Each of the two planet sets in a gearbox needs a thin, still surface behind it, so that turning planets don't rub on their next neighbour. One part must serve both places; 10,000 a year.
- Around it: a fixed ring gear with 72 internal teeth of module 0.8, bore 56.4 mm, roots 59.6 mm. The washer must not turn in it.
- Through it: a gear of 20.8 mm diameter in one place, a 20 mm journal in the other.
- Against it: planets centred 18 or 19.2 mm from the axis, with rubbing faces 15 to 21 mm across.
- Behind it: a carrier turning at 600 rpm, or a fixed face of 29 to 40 mm diameter.
- Axial space: 0.9 mm at the carrier, of which 0.4 is play; 0.7 mm at the fixed face, of which 0.2 is play.
- Greased, light thrust only.

The space less its play leaves 0.5 mm, so the washer is stamped from spring strip of that thickness: hard, flat and even without grinding.

The disc is 56 mm across, 0.2 mm clear of the ring's bore all round. Six tabs reach 1.2 mm further into the tooth spaces and stop it turning. Six divides 72, so every tab meets a space. The tabs taper from 1.6 to 0.8 mm, as the spaces do, and end 0.6 mm short of the roots.

The 22 mm bore clears the 20.8 mm gear by 0.6 mm and the journal by 1 mm, which lets one part fit both places. Corners of the outline are rounded 0.25 mm.

CAD program (build123d, mm):

```python
"""Wear washer."""

from build123d import *

WASHER_T = 0.5
WEAR_D, WEAR_BORE, TABS, TAB_H, TAB_ROOT, TAB_TIP = 56, 22, 6, 1.2, 1.6, 0.8  # tabs key the wear washers in the ring's teeth


def tabbed_disc():
    with BuildSketch() as disc:
        Circle(WEAR_D / 2)
        with PolarLocations(WEAR_D / 2, TABS):
            Polygon((-1, -TAB_ROOT / 2), (-0.1, -TAB_ROOT / 2), (TAB_H, -TAB_TIP / 2), (TAB_H, TAB_TIP / 2), (-0.1, TAB_ROOT / 2), (-1, TAB_ROOT / 2), align=None)
        fillet(disc.vertices(), WASHER_T / 2)
    return disc.sketch


with BuildPart() as washer:
    extrude(tabbed_disc(), WASHER_T)
    Hole(WEAR_BORE / 2)

result = washer.part
```
